A cylinder's rod end swivels on an 8 mm pin in a fork 20.1 mm wide, and a spacer on each side keeps its ball in the middle. The ball's inner ring is 11 mm wide; round it sits an outer ring 6 mm wide on a 16 mm sphere, which must be free to tilt 25° either way, and at that tilt a 3.4 kN thrust sends about 1.45 kN along the pin into one spacer. Twenty are needed a year for a hydraulic walking robot used indoors.

Tilt sets the outside diameter. At 10.5 mm the edge of the outer ring meets the spacer at 27°, just past the 25° asked for. A 12 mm spacer would stop it at about 21°.

The bore is 8.1 mm, to slide on the pin, which leaves a wall of 1.2 mm. The end area is 35 mm², so 1.45 kN presses with 41 MPa, little for steel. Two lengths of 4.5 mm with the 11 mm ring make 20 mm, so the stack drops into the fork with 0.1 mm of play.

It's a plain ring turned and parted off from free-cutting 11SMnPb30 bar, which gives a clean thin wall, and zinc plated against rust.

CAD program (CadQuery, mm):

```python
"""Clevis spacer."""

import cadquery as cq

# wide, ring: the inner and the outer ring's width; lip: the bore of the shoulder behind the outer ring
CLEVIS_BEARING = dict(bore=8, d=19, wide=11, ring=6, ball=16, lip=17.5)  # GEH 8, C0 21 kN: in the rod ends in clevises
BASE_Z = 36  # from the base's face to the axes
PIN_D = CLEVIS_BEARING["bore"]
BALL_SPACER_D = 10.5  # slim, so that a rod end tilts 27 degrees; the ranges ask for 25
CLEVIS = dict(high=BASE_Z, wide=24, nose=10, floor=9, gap=20, near=10, far=14, pin=30)
inner = PIN_D + 0.1
outer = BALL_SPACER_D
long = (CLEVIS["gap"] - CLEVIS_BEARING["wide"]) / 2

ring = cq.Workplane("XY").circle(outer / 2).circle(inner / 2).extrude(long)

result = ring
```
